- Leads sixteen fan cables, each 8 mm thick, from the base of an outdoor chiller up to its roof, in two bundles of eight.
- Datum: the slab for heights; the unit's middle for x.
- Below, the cables come out of a tray with its floor at 202 mm. Above, they leave through two 40 mm holes in the roof at x = ±55, 2,847 mm up.
- Two level beams pass on either side, with flat faces at x = ±100. Each face has two M6 threads, 1,275 and 1,300 mm up. The roof holes lie 7 mm behind the line of these threads.
- The bundles must be tied at several heights, from the front only.
- The part is lowered in from above, before the roof is on.
- 60 a year.

The cables need a straight back to be tied to, and the two beams offer the only fixing. A plain channel goes between them. At 200 mm wide it would fill the whole gap, and the beams' paint or a fold slightly out would jam it on its way down. So it is 198 mm wide, and the bolts draw its sides out by 1 mm each. Its 45 mm sides lie against the beams' faces, and two M6 bolts go through each.

It runs from 340 to 2,760 mm. The lower end leaves room for the cables to curve up out of the tray, and the upper end stops 87 mm short of the roof. The back stands 25 mm behind the bolts, so a bundle some 27 mm thick lying on it comes up right under its roof hole.

At six heights each bundle has a pair of 10 mm holes, 28 mm apart, through which a tie is threaded from the front. Galvanised sheet of 2 mm is cut by laser and folded twice, and needs no paint. Being held only near mid-height, the upper 1.46 m stands free; it carries little but the cables.

The part in build123d (millimetres):

```python
"""Cable riser. A plain channel between the two level beams, with a pair of holes for each tie.

It lies on its back: x is the height above the slab, the unit's x runs along -y from the middle, and z counts forward from the back's rear face."""

from math import cos, radians, sin, tan
from build123d import *

SHEET_T = 2
STATION_FIRST = 145
COIL_BEARER_X = (-45, 40)
TAPPING_CLEAR = 7
TRAY_SIDE = 45
CABLE_RISER_Y, CABLE_RISER_Z, CABLE_RISER_BOLT_Z, CABLE_RISER_BEND_R = 740, (340, 2760), (1275, 1300), 6
CABLE_RISER_WIDE, CABLE_RISER_BOLT_Y = 2 * (STATION_FIRST + COIL_BEARER_X[0] - 1), CABLE_RISER_Y - 25  # 1 mm of play on each side, to go down between the beams
DECK_HOLE = (55, CABLE_RISER_Y - 18)
RISER_TIE_Z = (450, 850, 1450, 1850, 2250, 2650)
TIE_HOLES = (10, 14)
UP = (Align.CENTER, Align.CENTER, Align.MIN)
Y = Vector(0, 1, 0)
Z = Vector(0, 0, 1)
CUT = Mode.SUBTRACT
BOTH = (1, -1)


def polar(r, angle):
    return r * cos(radians(angle)), r * sin(radians(angle))


def block(xs, ys, zs, mode=Mode.ADD):
    with Locations((sum(xs) / 2, sum(ys) / 2, sum(zs) / 2)):
        Box(*(abs(b - a) for a, b in (xs, ys, zs)), mode=mode)


def holes(d, mouths, way, depth, mode=CUT):
    with Locations(*[Plane(mouth, z_dir=way) for mouth in mouths]):
        Cylinder(d / 2, depth, align=UP, mode=mode)


def outline(plane, corners):
    """A face from corners (u, v) or (u, v, radius)."""
    with BuildSketch() as sketch:
        with BuildLine():
            Polyline(*[corner[:2] for corner in corners], close=True)
        make_face()
        for u, v, radius in (corner for corner in corners if len(corner) == 3):
            fillet(sketch.vertices().sort_by_distance((u, v, 0))[0], radius)
    return plane * sketch.face()


def prism(plane, corners, depth, mode=Mode.ADD):
    extrude(outline(plane, corners), depth, dir=plane.z_dir, mode=mode)


def bend_radius(t):
    return t if t < 6 else 1.5 * t


def fold(a, b, out, toward, leg, t, angle=90, radius=None):
    """A flange along the sheet's outer edge a to b, with its reliefs. The sheet ends toward out; leg is measured outside."""
    a, b, r = Vector(a), Vector(b), radius or bend_radius(t)
    along, back = out.cross(toward), (r + t) * tan(radians(angle / 2))
    across, long = Plane(min(a, b, key=along.dot) - out * back, x_dir=out, z_dir=along), (b - a).length
    prism(across.offset(-r - t), [(0, 0), (back, 0), (back, t), (0, t)], long + 2 * (r + t), CUT)
    centre, run = Vector(0, r + t), Vector(polar(leg - back, angle))
    outer, inner = ([centre + Vector(polar(q, k * angle / 2 - 90)) for k in range(3)] for q in (r + t, r))
    with BuildSketch(across) as section:
        with BuildLine():
            ThreePointArc(*outer)
            Polyline(outer[2], outer[2] + run, inner[2] + run, inner[2])
            ThreePointArc(*inner)
            Line(inner[0], outer[0])
        make_face()
    extrude(section.sketch, long, dir=along)


half, (d, apart), (low, top) = CABLE_RISER_WIDE / 2, TIE_HOLES, CABLE_RISER_Z
with BuildPart() as tray:
    block(CABLE_RISER_Z, (-half, half), (0, SHEET_T))
    for s in BOTH:
        fold((low, s * half, 0), (top, s * half, 0), Y * s, Z, TRAY_SIDE, SHEET_T, radius=CABLE_RISER_BEND_R)
    holes(d, [(z, s * DECK_HOLE[0] + u * apart, 0) for z in RISER_TIE_Z for s in BOTH for u in BOTH], Z, SHEET_T)
    holes(TAPPING_CLEAR, [(z, -half, CABLE_RISER_Y - CABLE_RISER_BOLT_Y) for z in CABLE_RISER_BOLT_Z], Y, CABLE_RISER_WIDE)

result = tray.part
```
